A toy bird's head closes the front of its body and rings the two body halves together. It meets walls beak first, and children pull at it.

Requirements, in mm from the wing pivot (y back, z up):
- Butt flush on the body's shoulder at y −11, where the section runs from z 3.5 to −25.5 and is 29.6 wide, widest at z −7.
- Fit over a spigot that reaches forward to y −15.5, its outside 0.75 inside the flush skin and its wall 0.7 thick. A lip inside its front edge, 1.2 deep and 0.7 long, stiffens it.
- Use the spigot's four windows at crown, chin and both cheeks (z −7): y −13.95 to −11.55, 5.4 wide.
- Go on by hand without glue or tools, and stay on at a pull of 35 N.
- Look like a pigeon, with a place for printed eyes; no sharp beak.
- Weigh as little as possible.
- 200,000 a year.

A snap fit saves glue and a fixture, and needs a plastic that can bend: PP, injection moulded with a 0.7 mm wall. That leaves 0.05 mm to the spigot.

Four barbs, 5 mm wide, stand 0.7 mm in from the wall and reach 0.65 mm into the windows. A ramp about 1.5 mm long leads each one on. The holding face slopes at about 45°. A square face would hold better, but it would lock the head on its mould core; the slope lets it strip off. I expect about 30 N to fit it and 40 N or more to pull it straight off, both to be tested. Sideways at the beak, about 6 N may free it.

The skin runs 27 mm from rim to beak, with a faint crest along the top. A brow shades a hollow about 1.4 mm deep for each eye. The beak ends 1 mm wide and blunt.

CAD program (CadQuery, mm):

```python
"""Head."""

import math
import cadquery as cq

WALL = 0.7  # the thinnest that fills in PP
PLAY = 0.1
LEAD_IN = 0.3
RIM_Y, CREST, HOLLOW_SPAN = -11, 6, 85  # the head's halves meet in a faint crest; degrees
HEAD_ROWS = [
    (-38, -12.6, -13.4, 0.5, -13, 2, 2, 50, 0),  # tip of the beak
    (-37.5, -11.7, -14.1, 1.5, -12.8, 2, 2, 50, 0),
    (-36, -10.5, -14.8, 2.9, -12.2, 2.1, 1.9, 48, 0),
    (-33, -8.5, -15.5, 4.8, -11, 2.3, 1.8, 44, 0.3),
    (-29, -5.2, -16.8, 7.5, -9, 2.4, 1.8, 46, 1),
    (-24, -1.1, -20.4, 10.5, -7.6, 2.3, 1.9, 52, 1.4),  # eye
    (-18, 2.1, -23.7, 13, -7, 2.2, 2.1, 64, 0.4),
    (-14, 3.1, -24.9, 14.2, -7, 2.1, 2.2, 68, 0),
    (RIM_Y, 3.5, -25.5, 14.8, -7, 2.1, 2.3, 68, 0),
]
CATCH_Y, CATCH_Z, CATCH_W, CATCH_L, CATCH_H, CATCH_LAND = -14, -7, 5, 2.4, 0.6, 0.2  # barbs at cheeks, crown and chin


def row_at(rows, y):
    """The row at y, on curves that pass through the given rows without overshoot."""
    rates = [[(q - p) / (b[0] - a[0]) for p, q in zip(a, b)] for a, b in zip(rows, rows[1:])]
    slopes = [rates[0], *([2 * p * q / (p + q) if p * q > 0 else 0 for p, q in zip(a, b)] for a, b in zip(rates, rates[1:])), rates[-1]]
    k = max([0, *(i for i, row in enumerate(rows[:-1]) if row[0] <= y)])
    h = rows[k + 1][0] - rows[k][0]
    t = (y - rows[k][0]) / h
    return [(1 + 2 * t) * (1 - t) ** 2 * a + t * (1 - t) ** 2 * h * p + t * t * (3 - 2 * t) * b + t * t * (t - 1) * h * q
            for a, b, p, q in zip(rows[k], rows[k + 1], slopes[k], slopes[k + 1])]


def skin_point(rows, y, angle, inset=0):
    """A point of the skin, `angle` degrees round from the back toward the belly, moved in by `inset`."""
    if inset:
        here = skin_point(rows, y, angle)
        along = (skin_point(rows, y, angle + 1) - skin_point(rows, y, angle - 1)).normalized()
        outward = cq.Vector(-along.z, 0, along.x)
        slope = (skin_point(rows, y + 0.1, angle) - skin_point(rows, y - 0.1, angle)).dot(outward) / 0.2
        return here - outward * (inset * math.hypot(1, slope))
    _, top, bottom, half, widest, above, below, *brow = row_at(rows, y)
    across, up = math.sin(math.radians(angle)), math.cos(math.radians(angle))
    power, high = (above, top - widest) if up > 0 else (below, widest - bottom)
    radius = (abs(across) ** power + abs(up) ** power) ** (-1 / power)
    if brow and 0 < (share := (angle - brow[0]) / HOLLOW_SPAN) < 1:
        radius -= brow[1] / half * share * (1 - share) ** 2 * 27 / 4  # deepest a third of the way down the cheek
    return cq.Vector(half * radius * across, y, widest + high * radius * up)


def flank(rows, y, inset, lean, step):
    """One side of the section at y, from back to belly; it leaves the middle plane at `lean` degrees."""
    points, lean = [skin_point(rows, y, angle, inset) for angle in range(0, 181, step)], math.tan(math.radians(lean))
    ways = [cq.Vector(1, 0, -lean).normalized() * (points[1] - points[0]).Length,
            cq.Vector(-1, 0, -lean).normalized() * (points[-1] - points[-2]).Length]
    return cq.Edge.makeSpline(points, tangents=ways, parameters=list(range(len(points))), scale=False)


def head_flank(y, inset):
    return flank(HEAD_ROWS, y, inset, CREST, 10)


def stations(start, end, count):
    """Places for a loft's sections; they crowd toward both ends, which keeps the skin from rippling there."""
    return [start + (end - start) * math.sin(math.pi / 2 * k / count) ** 2 for k in range(count + 1)]


def whole_loft(sides, ruled=False):
    wires = [cq.Wire.assembleEdges([side, side.mirror("YZ")]) for side in sides]
    return cq.Workplane(obj=cq.Solid.makeLoft(wires, ruled))


def head_form(inset=0):
    """The head as a solid; with an inset, the room inside it."""
    return whole_loft([head_flank(y, inset) for y in stations(HEAD_ROWS[0][0] + 2.5 * inset, RIM_Y + inset, 20)])


def head_catches():
    """Four barbs inside the rim. A ramp leads each on; it holds by a face at 45 degrees, which lets it strip off the core.
    Together they should go on with about 30 N, and bear a pull of 40 N or more; both are still to be tested."""
    foot, crest = WALL - CATCH_LAND, WALL + CATCH_H
    profile = [(CATCH_Y - CATCH_LAND, foot), (CATCH_Y + CATCH_H, crest + CATCH_LAND / 2), (CATCH_Y + CATCH_H + CATCH_LAND, crest + CATCH_LAND / 2), (RIM_Y - LEAD_IN, foot)]
    start = cq.Workplane("XY", origin=(0, CATCH_Y - PLAY, CATCH_Z))
    length = CATCH_L + 2 * PLAY
    upright = start.box(CATCH_W, length, 50, centered=(True, False, True))
    level = start.box(50, length, CATCH_W, centered=(True, False, True), combine=False)
    return (
        upright.union(level)
        .intersect(head_form(WALL / 2))
        .cut(whole_loft([head_flank(y, inset) for y, inset in profile], ruled=True))
    )


def head_room():
    return head_form(WALL).cut(head_catches())


result = head_form().cut(head_room())
```
